- Outer side and top of the left track's beam on a crawler mower. A separate inner cheek, 5 mm thick, is welded under the top.
- Datum: x from the rear idler's axle, z from the ground, y from the track's middle.
- Beam: 90 mm wide outside, 80 inside; top at z 184.
- Idlers, 140 mm: M12 axle screws at z 94, the rear at x 0, the front adjustable from x 785 to 825.
- Bogie: 35 mm pivot tube at x 410, z 149. Its wheels, 126 mm, run between the cheeks. Their 28 mm spacers cross under the cheeks at x 290 and 530, z 87, and rise to z 112.
- Returning track: its guide teeth, 40 mm wide in all, dip to z 173 at x 754 and clear z 196 at x 696.
- Support: the chassis, from x 80 to x 740.
- Load: 1.8 kN on any one axle.
- Mud and water; 400 a year.

One bend joins the outer cheek to the top, so a single blank of 5 mm S235 replaces two plates and a long weld. The open side takes the inner cheek.

The worst overhang is the front idler at full reach. Where the beam steps down to 100 mm deep, 71 mm behind that axle, the stress is 1,800 × 71 / (5 × 100² / 6) = 15 MPa, even without the inner cheek.

The lower edge arches up to z 126 between x 203 and 619, which is where the spacers stop at full swing. A slot gives the front axle its 40 mm of adjustment.

The teeth would strike the top near its front end, so a notch 46 mm wide runs from x 696 to the end at x 754.

The pivot tube's hole comes within 8 mm of the bend and would be drawn oval, so it is cut after folding. The beam is open below, so water falls straight out. The 5 mm hole low at the front drains nothing and can be left out.

The part in build123d (millimetres):

```python
"""Left track beam."""

import math
from build123d import *

LEFT = 1
ARC = "arc"  # marks an outline point that an arc passes through
CLEAR = {3: 3.4, 4: 4.5, 6: 6.6, 8: 9, 10: 11, 12: 13}  # clearance holes
TRACK_T = 12
LUG_H = 12
GROUND_RUN = LUG_H + TRACK_T
IDLER_D = 140
WHEELBASE = 820
AXLE_Z = GROUND_RUN + IDLER_D / 2
REAR_IDLER = (0, AXLE_Z)
AXLE_SCREW = 12
BEAM_W, BEAM_T, BEAM_TOP, BEAM_LOBE_R, BEAM_TOP_X = 90, 5, 184, 34, (14, 754)
BEAM_BOTTOM = AXLE_Z - BEAM_LOBE_R
BEAM_ARCH_X, BEAM_ARCH_Z = (203, 619), 126
BEAM_NOSE_X = 830
BEAM_OUTLINE = [(BEAM_TOP_X[0], BEAM_TOP), (BEAM_TOP_X[0], AXLE_Z + BEAM_LOBE_R, 5), (0, AXLE_Z + BEAM_LOBE_R), (-BEAM_LOBE_R, AXLE_Z, ARC), (0, BEAM_BOTTOM),
                (BEAM_ARCH_X[0], BEAM_BOTTOM, 14), (BEAM_ARCH_X[0], BEAM_ARCH_Z, 14), (BEAM_ARCH_X[1], BEAM_ARCH_Z, 14), (BEAM_ARCH_X[1], BEAM_BOTTOM, 20),
                (BEAM_NOSE_X, BEAM_BOTTOM), (BEAM_NOSE_X + BEAM_LOBE_R, AXLE_Z, ARC), (BEAM_NOSE_X, AXLE_Z + BEAM_LOBE_R), (821, AXLE_Z + BEAM_LOBE_R, 4),
                (801, 160, 22), (BEAM_TOP_X[1], 160, 5), (BEAM_TOP_X[1], BEAM_TOP)]
BEAM_NOTCH_X, BEAM_NOTCH_W = 696, 46  # lets the guide teeth pass
BEAM_DRAIN, BEAM_DRAIN_D = (812, 68), 5
TENSION_TRAVEL = (-35, 5)
BOGIE = (WHEELBASE / 2, 149)
BOGIE_TUBE_D = 35


def contour(points, plane=Plane.XY):
    """A face through corners (u, v), rounded corners (u, v, radius) and points on arcs (u, v, ARC)."""
    with BuildSketch() as sketch:
        with BuildLine():
            for k, here in enumerate(points):
                after, beyond = points[(k + 1) % len(points)], points[(k + 2) % len(points)]
                if after[-1] == ARC:
                    ThreePointArc(here[:2], after[:2], beyond[:2])
                elif here[-1] != ARC:
                    Line(here[:2], after[:2])
        make_face()
        for radius in sorted({p[2] for p in points if len(p) == 3} - {ARC}):
            corners = [p[:2] for p in points if p[2:] == (radius,)]
            fillet([v for v in sketch.vertices() if any(math.dist(c, (v.X, v.Y)) < 1e-4 for c in corners)], radius)
    return plane * sketch.sketch


def bent(line, t, plane=Plane.XY, radius=None):
    """The section of a bent sheet. The line follows one face, with the metal on its left."""
    radius = radius or t
    ways = [(Vector(b[:2]) - Vector(a[:2])).normalized() for a, b in zip(line, line[1:])]
    near, far = [], []
    for point, before, after in zip(line, [ways[0], *ways], [*ways, ways[-1]]):
        left = Vector(-before.Y - after.Y, before.X + after.X) / (1 + before.dot(after))
        turn = before.cross(after).Z
        inner = point[2] if len(point) == 3 else radius
        radii = [(), ()] if abs(turn) < 1e-9 else [(inner + t,), (inner,)] if turn > 0 else [(inner,), (inner + t,)]
        near.append((*point[:2], *radii[0]))
        far.append((point[0] + t * left.X, point[1] + t * left.Y, *radii[1]))
    return contour(near + far[::-1], plane)


def circles(d, points):
    with Locations(*points):
        Circle(d / 2, mode=Mode.SUBTRACT)


def beam_cheek(bogie_hole):
    with BuildSketch(Plane.XZ) as sketch:
        add(contour(BEAM_OUTLINE))
        circles(CLEAR[AXLE_SCREW], [REAR_IDLER])
        circles(bogie_hole, [BOGIE])
        circles(BEAM_DRAIN_D, [BEAM_DRAIN])
        with Locations((WHEELBASE + sum(TENSION_TRAVEL) / 2, AXLE_Z)):
            SlotCenterToCenter(TENSION_TRAVEL[1] - TENSION_TRAVEL[0] + AXLE_SCREW - CLEAR[AXLE_SCREW], CLEAR[AXLE_SCREW], mode=Mode.SUBTRACT)
    return sketch.sketch


side = LEFT

half = BEAM_W / 2
with BuildPart() as part:
    extrude(bent([(half, BEAM_TOP), (-half, BEAM_TOP), (-half, 0)], BEAM_T, Plane.YZ), 2 * WHEELBASE, both=True)
    extrude(beam_cheek(BOGIE_TUBE_D), BEAM_W, both=True, mode=Mode.INTERSECT)
    with BuildSketch(Plane.XY.offset(BEAM_TOP)), Locations((BEAM_TOP_X[1], 0)):
        RectangleRounded(2 * (BEAM_TOP_X[1] - BEAM_NOTCH_X), BEAM_NOTCH_W, 15)
    extrude(amount=-BEAM_T, mode=Mode.SUBTRACT)
    if side == LEFT:
        mirror(about=Plane.XZ, mode=Mode.REPLACE)

result = part.part
```
